- Handle of a small glass flap that is pulled open with the fingertips.
- The pane is 5 mm thick, with a 6 mm hole. Soft washers, 10 mm across and 1 mm thick, lie on both of its faces.
- An M5 x 14 screw comes through from behind. Past the washers and the pane, 7 mm of it is left for the knob.
- An outer door closes 23 mm in front of the pane's face, and must not touch the knob.
- Pull: usually 10 N, up to 36 N when the flap's seal sticks.
- Warm damp air, 180 °C during sterilising, 70 % ethanol.
- 1,500 a year.

Fingertips need something to hook behind, in little depth. I turn a mushroom shape: a neck of 18 mm and a head of 32 mm, which gives 7 mm of overhang all round. The head is 7 mm thick. Its underside starts 11 mm from the glass, washer included, and slopes outwards, so fingers fit behind it.

The knob is 18 mm high. With its washer it stands 19 mm off the pane and leaves 4 mm to the outer door.

Free-cutting 303 bears the heat and the ethanol, and it turns and taps quickly from bar. Plain turning needs no tool of its own, which suits 1,500 pieces.

The M5 thread is 9 mm deep for 7 mm of screw, so the screw clamps the glass before it bottoms. The tapping hole runs on to 12 mm. Rims and the neck's foot have small chamfers, kind to fingers and cloths.

The model, in FreeCAD:

```python
"""Flap knob."""

import FreeCAD as App
import Part
from FreeCAD import Vector

PULL_D, PULL_NECK, PULL_H, PULL_HEAD, PULL_THREAD, PULL_BORE = 32, 18, 18, 7, 9, 12
PULL_PROFILE = [(PULL_NECK / 2 - 0.5, 0), (PULL_NECK / 2, 0.5), (PULL_NECK / 2, PULL_H - PULL_HEAD - 1), (PULL_D / 2 - 1, PULL_H - PULL_HEAD), (PULL_D / 2, PULL_H - PULL_HEAD + 1),
                (PULL_D / 2, PULL_H - 1), (PULL_D / 2 - 1, PULL_H)]
profile = [(0, PULL_BORE), (2.1, PULL_BORE), (2.1, PULL_THREAD), (2.5, PULL_THREAD), (2.5, 0), *PULL_PROFILE, (0, PULL_H)]

points = [Vector(x, 0, z) for x, z in profile]
face = Part.Face(Part.makePolygon(points + points[:1]))
part = face.revolve(Vector(0, 0, 0), Vector(0, 0, 1), 360)

result = part
Part.show(result)
```
